Each of these plates shuts one 57.2 mm throttle bore of a carburetor and opens by 72°; with two in each carburetor, 600,000 are needed a year. It hangs under a flat on an 8 mm shaft that crosses the bore's centre, with M3 threads 18 mm either side of the middle, and the flat is milled to bring the plate's mid-plane on to the shaft's axis. A stop on the shaft sets the shut plate 9° from square to the bore, where up to 80 kPa of manifold vacuum pulls it down, away from the shaft, and it must leak little without jamming.

The vacuum pulls with 2,570 mm² × 0.08 MPa = 206 N, all of it carried by two screws. I blank the plate from 1.5 mm DC01 strip and zinc plate it. Along the section through the screw holes the moment is 1,250 N·mm on 18.9 mm³, or 66 MPa on average, with more beside the screw heads. At 1 mm thick the stress would be 2.25 times as high.

A round disc can't seal at a slant, so the blank is cut oversize, at 29.07 mm radius, and its rim is ground as a 57.12 mm cylinder tilted by 9°. The rim then lies parallel to the bore wall all round, with 0.04 mm of play on each side. The two 3.4 mm screw holes leave room to centre the plate in its bore before the screws are tightened.

The part in CadQuery (millimetres):

```python
"""Secondary plate."""

from math import cos, radians, tan
import cadquery as cq

SECONDARY_D = 57.2
SEAT_ANGLE = 9
PLATE_PLAY = 0.08
SECONDARY_T = 1.5  # the large throttle plates bear the full manifold vacuum

SECONDARY_SCREWS = 18
bore = SECONDARY_D
screws = SECONDARY_SCREWS
t = SECONDARY_T

r = (bore - PLATE_PLAY) / 2
blank = (
    cq.Workplane("XY")
    .circle(round(r / cos(radians(SEAT_ANGLE)) + t / 2 * tan(radians(SEAT_ANGLE)) + 0.04, 2))
    .pushPoints([(0, -screws), (0, screws)])
    .circle(1.7)
    .extrude(t)
)
seat = (
    cq.Workplane("XY")
    .cylinder(bore, r)
    .rotate((0, 0, 0), (0, 1, 0), SEAT_ANGLE)
    .translate((0, 0, t / 2))
)
plate = blank.intersect(seat)

result = plate
```
